- Lies between a drone's battery tray and its two packs, near one end of the packs. It keeps them off the metal and damps shaking.
- Datum: the tray's centre, on its top face; x runs along the packs.
- A round hole, 130 mm across, goes through the tray about that centre.
- Packs: side by side, 182 mm wide together, ending at x = 102.5 mm, 2.5 kg each. Another support at the far end shares the load.
- Straps pass through slots in the tray that end at x = 58.5 mm, and pull the packs down.
- Four screw heads, 5.7 mm across and 1.65 mm high, stand on the tray under this end of the packs, at x = 75.1, y = ±69.9 and x = 98.1, y = ±30.1 mm.
- 600 needed a year.

A soft pad has to do two things here: spread the packs' weight, and keep the steel screw heads from denting a lithium pack. I punch it from 4 mm foam sheet, which needs only a simple knife.

It is 26 mm wide, from x = 60 to 86 mm, so it clears the strap slots by 1.5 mm. At 172 mm long it supports both packs and stays 5 mm inside their outer sides.

The pad's inner edge hangs up to 5 mm over the tray's round hole. Half of the packs' 49 N rests on the remaining 4,200 mm2 or so, which is 5.8 kPa. The straps add to that and keep the foam in light compression.

Two 8 mm holes clear the heads at x = 75.1 mm; the other two lie beyond the pad. All stand 1.65 mm high under packs that lie 4 mm up. The foam may lose more than half its thickness before a pack touches them. That calls for a firm closed-cell sheet, which takes at least 35 kPa to squeeze by 25 %. Soft upholstery foam gives way by 40 % at about 4 kPa, and under packs and straps it could let the heads dent a pack. Corners are rounded at 3 mm.

CAD program (CadQuery, mm):

```python
"""Cushion. The origin is the middle of its underside, which lies at x = 73 mm from the tray's centre."""

import math
import cadquery as cq

ARMS = (30, 90, 150, 210, 270, 330)
SADDLE_SCREW_R = (100, 136)
SADDLE_SCREW_Y = 23
CUSHION = (26, 172, 4)
CUSHION_X, CUSHION_CORNER, HEAD_ROOM = 73, 3, 8


def sin(a):
    return math.sin(math.radians(a))


def cos(a):
    return math.cos(math.radians(a))


SADDLE_SCREWS = [(r, side * SADDLE_SCREW_Y) for r in SADDLE_SCREW_R for side in (-1, 1)]
FRAME_SCREWS = [(x * cos(a) - y * sin(a), x * sin(a) + y * cos(a)) for a in ARMS for x, y in SADDLE_SCREWS]
CUSHION_HOLES = [(x - CUSHION_X, y) for x, y in FRAME_SCREWS if abs(x - CUSHION_X) < CUSHION[0] / 2]

cushion = (
    cq.Workplane("XY")
    .box(*CUSHION, centered=(True, True, False))
    .edges("|Z")
    .fillet(CUSHION_CORNER)
    .faces(">Z")
    .workplane(origin=(0, 0, CUSHION[2]))
    .pushPoints(CUSHION_HOLES)
    .hole(HEAD_ROOM)
)

result = cushion
```
